- Carries a glass code disc on the tail of a motor shaft.
- Datum: the face of a shim on the rear bearing's inner ring, against which the part is clamped.
- Shaft tail: Ø4.99, ending nominally at 5.0, with an M2.5 thread in its end. The shim is chosen in steps, which shifts the part by up to 0.3 either way.
- Disc: 24 outside, bore 8, 1 thick, underside at 5.6. It is centred within 0.005 on the turning shaft, then bonded.
- A fixed board lies from 3.5 to 4.5, with a 10.4 hole. The sensor on it starts at radius 7.5.
- Speed up to 5,000 rpm, air at 95 °C, no dust.
- One per motor: 50,000 a year.

The disc must run flat and true, so bore, clamping face and disc seat are turned in one chucking. Aluminium 6061 cuts fast and adds little inertia.

The 5 mm bore has 0.01 mm of play on the tail. An end wall 2.2 mm thick has a 2.8 mm hole for the centre screw. The bore ends at 5.8 mm, 0.8 mm past the tail. With the thinnest shim 0.5 mm is left, so the screw always clamps the hub on its shim.

The sleeve is 8.4 mm across and clears the board's hole by 1 mm a side. Above the board it widens to a 12 mm flange, 0.7 mm thick, which gives the adhesive a ring to hold and stays 1.5 mm from the sensor.

A 7.8 mm spigot stands in the disc's 8 mm bore. That 0.1 mm a side lets the disc be shifted until its track runs true.

CAD program (CadQuery, mm):

```python
"""Encoder hub."""

import cadquery as cq

FLANGE_T = 7
PAD_T = 1
LEAD_IN = 0.4
FRAME_AT, FRAME_L = FLANGE_T + PAD_T, 54
BOARD_T = 1
REAR_BEARING, REAR_BEARING_AT = (6, 19, 6, 10.2), 60.5  # 626, with radial play MC4, which gives 0.1 along the shaft once it is pressed on
LIP_AT = REAR_BEARING_AT + REAR_BEARING[2]
BRACKET_AT, BRACKET_T = FRAME_AT + FRAME_L, 3.5
COVER_AT = BRACKET_AT + BRACKET_T
COLLAR_H = 4.3
POST_RISE = 0.7  # of the encoder's five posts over the collar, which no copper touches
TAIL_D = 5
TAIL_THREAD = 2.5
DETECTOR_BOARD_AT = COVER_AT + COLLAR_H + POST_RISE
HOLDER_AT = DETECTOR_BOARD_AT + BOARD_T
CHIP_H = 0.9
MASK_GAP = 0.2  # set within 0.025 by the choice of shim, with the wave washer pressing
SHIM_T = 0.5
DISC_AT = HOLDER_AT + CHIP_H + MASK_GAP
DISC_ID = 8
DISC_FLOAT = 0.1  # on the hub's spigot, to centre the track
HUB_AT = LIP_AT + SHIM_T
HUB_SLEEVE_D, HUB_FLANGE_D, HUB_FLANGE_T, HUB_END_AT, HUB_END_T = 8.4, 12, 0.7, 75, 2.2
CLEAR = {2: 2.3, 2.2: 2.5, 2.5: 2.8}  # clearance holes by thread


def half_section(points):
    """A profile for revolving about z, from (radius, z) corners."""
    return cq.Workplane("XZ").polyline(points).close()


def hub_outside():
    """(radius, z) corners from the face that bears on the shim to the screw's seat."""
    sleeve, seat, spigot, end = HUB_SLEEVE_D / 2, DISC_AT - HUB_AT, DISC_ID / 2 - DISC_FLOAT, HUB_END_AT - HUB_AT
    return [(sleeve, 0), (sleeve, seat - HUB_FLANGE_T), (HUB_FLANGE_D / 2, seat - HUB_FLANGE_T), (HUB_FLANGE_D / 2, seat), (spigot, seat), (spigot, end - LEAD_IN), (spigot - LEAD_IN, end)]


end, bore, hole = HUB_END_AT - HUB_AT, TAIL_D / 2, CLEAR[TAIL_THREAD] / 2
hub = half_section(
    [*hub_outside(), (hole, end), (hole, end - HUB_END_T), (bore, end - HUB_END_T), (bore, LEAD_IN), (bore + LEAD_IN, 0)]
).revolve(360, (0, 0, 0), (0, 1, 0))

result = hub
```
